- Fixed axle for a track roller on the side of a pool robot; it also keeps the roller on.
- Datum: mouth of the socket in the hull z = 0, outward positive; mm.
- Socket: 14.2 wide at the mouth, 14.0 at its floor, which lies at z -3.4.
- In its middle stands a boss, 8.4 across at its tip at z 10 and slightly thicker below, with a 3.3 pilot hole for a standard ST4.2 x 13 screw (head 8 across).
- The roller lies between z 0.2 and 33.6. It is glass-filled polypropylene, with a bore of 14.2 that widens to 14.9 outward.
- Nothing may pass z 36, the track's outer face.
- Radial load about 40 N at mid-roller; water and grit, no grease.
- 60,000 a year, replaced by the owner.

The 40 N acts 17 outside the socket, a moment of some 680 N mm. A tube about 13.8 outside and 8.8 inside sees only 3 MPa, so plastic is enough. Acetal slides well against the roller and does not rust.

The pin is hollow from both ends. The inner hollow slips over the hull's boss with 0.2 of play, and the end sits in the socket. Boss and socket together hold it square. A web 2.5 thick lies on the boss's tip, and the screw clamps it there, with its head deep inside the outer hollow. Walls stay near 2.5 throughout, which avoids sink marks on the running face.

The outside grows from 13.7 to 14.5 toward the head, following the roller's bore at about 0.4 of play. The head is 19 across and 2.2 thick. It covers the end of the bore by 2 all round and finishes flush with the track.

CAD program (CadQuery, mm):

```python
"""Roller pin. z runs outward from the robot's middle plane; the mouth of the hull's socket, the brief's z = 0, is at z = 142 here."""

import math
import cadquery as cq

WALL = 2.5
FINE = 0.6
CLEAR_D = 4.7
BOSS_D = 8.4
TRACK_OUT = 178
ROLLER_D = 22
FLANGE_IN = 175.8
STUB_BOSS_OUT = 152
ROLLER_PIN_D = 14
CHEEK_OUT = 138.6


def tan(degrees):
    return math.tan(math.radians(degrees))


def peg(d, tip, root, draft=FINE):
    """A round boss that is d across at its tip and grows toward its root."""
    root_r = d / 2 + abs(root - tip) * tan(draft)
    return (
        cq.Workplane("XZ")
        .polyline([(0, tip), (d / 2, tip), (root_r, root), (0, root)])
        .close()
        .revolve(360, (0, 0), (0, 1))
    )


start = CHEEK_OUT + 0.6
bore = cq.Workplane("XY", origin=(0, 0, STUB_BOSS_OUT)).circle(CLEAR_D / 2).extrude(WALL)

result = (
    peg(ROLLER_PIN_D - 0.3, start, FLANGE_IN)
    .union(peg(ROLLER_D - 3, TRACK_OUT, FLANGE_IN))
    .cut(peg(BOSS_D + 0.2, STUB_BOSS_OUT, start))
    .cut(peg(BOSS_D + 0.6, STUB_BOSS_OUT + WALL, TRACK_OUT))
    .cut(bore)
)
```
